Design the top plate on which a 92-pin package rests. Datum: the body's top face at the pin field's middle, x rearward, mm.
- Pins, pitch 2.54, under a package 33 wide in x: centred rows of 13 at y ±16.51, 12 at ±13.97; columns of 11 at x ±15.24, 10 at ±13.97; 0.40 to 0.50 across, 3 to 5 long, 0.125 off at most. Once in, they move 0.2 forward.
- Fork contacts, 0.4 thick, reach z 0.4 and span x −1.1 to 1.2 about each pin; the front tip ends at x −0.6, and pins must come down behind it. Keep their tips within 0.06 of the pin line. Lower jaw at z −0.76.
- Slider, top at z −3.5, but at z −0.2 behind x 19.7: keep it down.
- Shaft journals, top at z −3.4, x 24.9, in 4.3 slots through the side walls: keep them down.
- Body: 62.4 x 50.8, middle at x 3.4; M2 countersunk screws at (−25.3, 0), (32.1, 0), (−6.1, ±22.9), (12.9, ±22.9); 2.0 peg holes at (3.4, ±22.9); board screws, M2 or 2-56, pass the corners at (−25.3, ±22.9), (32.1, ±22.9).
- A 19 mm block passes the middle. 150 °C; 2,000 yearly.

The pins set the thickness. A 5 mm pin must stay above the slider, which can rise 0.2 mm to the rails, so the top face must lie at least 5 − 3.5 + 0.2 = 1.7 mm up; a 3 mm pin must pass the lower jaw, so at most 2.2 mm. The plate is 1.8 mm thick. One of 1.6 mm would be 0.1 mm too thin: a 5 mm pin could meet the risen slider.

PPS-GF40 bears the oven, and one mould gives all the holes and grooves their places together. Each hole is 0.8 mm wide and 1.15 mm long, with a lead-in of 1.4 mm that reaches past both ends. It runs from 0.65 mm before the pin's place to 0.5 mm behind it, because the pins move forward: a 0.50 mm pin that stands 0.125 mm forward needs 0.25 + 0.125 + 0.2 = 0.575 mm in front. With only 0.5 mm there, it would strike the end 0.075 mm early; 0.65 mm also covers the pegs' play of 0.05 mm. A pin can then come down as far forward as 0.65 + 0.05 = 0.70 mm, on the fork's front tip, which ends at 0.60 mm. So the forks' designer is asked to cut that tip back 0.15 mm, to 0.75 mm, before the forks' die is made. A tapered groove under it takes the fork; at the tips' height it is 0.52 mm wide, which leaves 0.06 mm a side.

Below, two rails end 0.2 mm above the slider, and two tongues cap the journals with under 0.1 mm. Pegs 3 mm long enter the body 2 mm before the forks reach their grooves, so no tip is caught. Screw heads sit 0.3 mm below the face. The raised arrow begins at x 17.0: with 0.40 mm pins at the holes' rear ends, the package's edge comes to 16.5 + 0.5 − 0.2 = 16.8, and would lie on an arrow that began at 16.6. The window is 24.4 mm square.

CAD program (CadQuery, mm):

```python
"""Cover."""

import math

import cadquery as cq

PITCH = 2.54
RING = 12  # pins along a side of the inner ring
PIN_HOLE, PIN_LEAD_IN = 0.8, 1.4
PIN_HOLE_L, PIN_HOLE_AT = 1.15, -0.075  # longer in front, where the pins move forward
FIELD = 35  # length of the pad under the cover
DRAFT = 0.5
PLAY = 0.2  # running play at moulded faces
LENGTH, WIDTH, BASE_H, CORNER_R = 62.4, 50.8, 11.4, 0.4
BODY_X = 3.4
FOOT_H = 0.8
FLOOR = 1.5
WALL = 2
RAIL_L, RAIL_W, RAIL_Y = 36, 1, 18.5
HOLE_X, HOLE_Y, SIDE_SCREW_X = 28.7, 22.9, 9.5
MOUNT_HOLE = 2.6  # clears M2 and 2-56 board screws
PEG_D = 1.9
PEG_L = 3
SHAFT_X, SHAFT_Z = 24.9, 6
FLOOR_Z = FOOT_H + FLOOR
COVER_T, WINDOW, LIP_H = 1.8, 24.4, 0.6  # keeps the longest pins above the risen slider
ROOF, CELL_FROM, CELL_TO, CELL_TAPER = 1.2, -1.3, 1.4, 8
ARROW_X, ARROW_L, ARROW_W, ARROW_HEAD, ARROW_H = 17, 5.4, 1.8, 1.8, 0.15
SCREW_D = 2
HEAD_D = 3.8
HEAD_H = 1.2
SCREW_HOLE, SEAT_D, SCREW_SUNK = 2.2, 4.2, 0.3
HEAD_RIM = HEAD_H - (HEAD_D - SCREW_D) / 2
KNEE_H = 5.6
SLIDER_T = 2
SLIDER_Z = FLOOR_Z + KNEE_H - SLIDER_T
JOURNAL_D = 4
SADDLE_W = 4.15
TONGUE_H = BASE_H - SHAFT_Z - SADDLE_W / 2
SADDLE_X = SHAFT_X + (SADDLE_W - JOURNAL_D) / 2


def grid(step_x, step_y, count_x, count_y, x=0):
    return [(x + step_x * (i - (count_x - 1) / 2), step_y * (j - (count_y - 1) / 2))
            for j in range(count_y) for i in range(count_x)]


PIN_ROWS = grid(PITCH, (RING + 1) * PITCH, RING + 1, 2) + grid(PITCH, (RING - 1) * PITCH, RING, 2)
PIN_COLUMNS = grid(RING * PITCH, PITCH, 2, RING - 1) + grid((RING - 1) * PITCH, PITCH, 2, RING - 2)
PINS = PIN_ROWS + PIN_COLUMNS
CORNERS = grid(2 * HOLE_X, 2 * HOLE_Y, 2, 2, BODY_X)
END_SCREWS = grid(2 * HOLE_X, 0, 2, 1, BODY_X)
SCREWS = END_SCREWS + grid(2 * SIDE_SCREW_X, 2 * HOLE_Y, 2, 2, BODY_X)
RAILS = grid(0, 2 * RAIL_Y, 1, 2)
PEGS = grid(0, 2 * HOLE_Y, 1, 2, BODY_X)


def rounded_rect(length, width):
    return cq.Sketch().rect(length, width).vertices().fillet(CORNER_R)


def contact_cell():
    groove_top = COVER_T - ROOF
    half_bottom = PIN_HOLE / 2
    half_top = half_bottom - (groove_top + LIP_H) * math.tan(math.radians(CELL_TAPER))
    groove = (  # the groove keeps both jaws in line with the hole
        cq.Workplane("YZ", origin=(CELL_FROM, 0, 0))
        .polyline([(-half_bottom, -LIP_H), (half_bottom, -LIP_H),
                   (half_top, groove_top), (-half_top, groove_top)])
        .close()
        .extrude(CELL_TO - CELL_FROM)
    )
    hole = cq.Workplane(origin=(PIN_HOLE_AT, 0, 0)).slot2D(PIN_HOLE_L, PIN_HOLE).extrude(COVER_T, both=True)
    lead_in = cq.Solid.makeCone(0, PIN_LEAD_IN / 2, PIN_LEAD_IN / 2,
                                pnt=cq.Vector(PIN_HOLE_AT, 0, COVER_T - PIN_LEAD_IN / 2))
    return groove.union(hole).union(cq.Workplane(obj=lead_in))


cell = contact_cell().val()
cells = cq.Workplane().pushPoints(PINS).eachpoint(lambda loc: cell.moved(loc)).combine()

cover = (
    cq.Workplane()
    .center(BODY_X, 0)
    .placeSketch(rounded_rect(LENGTH, WIDTH))
    .extrude(COVER_T, taper=DRAFT)
)

# pad round the window
pad = cq.Workplane().placeSketch(rounded_rect(FIELD, FIELD + 2 * RAIL_W)).extrude(-LIP_H, taper=DRAFT)

# rails that keep the slider down
rails = (
    cq.Workplane()
    .pushPoints(RAILS)
    .slot2D(RAIL_L, RAIL_W)
    .extrude(SLIDER_Z + SLIDER_T + PLAY - BASE_H, taper=DRAFT)
)

# tongues cap the shaft journals
tongue = (
    cq.Workplane()
    .center(SADDLE_X, (WIDTH - WALL) / 2)
    .placeSketch(rounded_rect(JOURNAL_D, WALL - PLAY))
    .extrude(-TONGUE_H, taper=DRAFT)
)

# the pegs enter the body before the forks enter their grooves
pegs = cq.Workplane().pushPoints(PEGS).circle(PEG_D / 2).extrude(-PEG_L, taper=DRAFT)

window = (
    cq.Workplane(origin=(0, 0, -LIP_H))
    .rect(WINDOW, WINDOW)
    .extrude(COVER_T + LIP_H, taper=DRAFT)
)

top = cq.Workplane(origin=(0, 0, COVER_T))

# the arrow shows the way in which the contacts shut
arrow = (
    cq.Workplane(origin=(ARROW_X, 0, COVER_T))
    .polyline([
        (0, 0),
        (ARROW_HEAD, -ARROW_HEAD),
        (ARROW_HEAD, -ARROW_W / 2),
        (ARROW_L, -ARROW_W / 2),
        (ARROW_L, ARROW_W / 2),
        (ARROW_HEAD, ARROW_W / 2),
        (ARROW_HEAD, ARROW_HEAD),
    ])
    .close()
    .extrude(ARROW_H)
)

cover = (
    cover.union(pad)
    .union(rails)
    .union(tongue)
    .union(tongue.mirror("XZ"))
    .union(pegs)
    .cut(window)
    .union(arrow)
)

seat_depth = SCREW_SUNK + HEAD_RIM - (SEAT_D - HEAD_D) / 2
seat = cq.Workplane(origin=(0, 0, COVER_T - seat_depth))
cover = (
    cover.copyWorkplane(top)
    .pushPoints(SCREWS)
    .hole(SEAT_D, seat_depth)
    .copyWorkplane(seat)
    .pushPoints(SCREWS)
    .cskHole(SCREW_HOLE, SEAT_D, 90)
    .copyWorkplane(top)
    .pushPoints(CORNERS)
    .hole(MOUNT_HOLE)
)

result = cover.cut(cells)
```
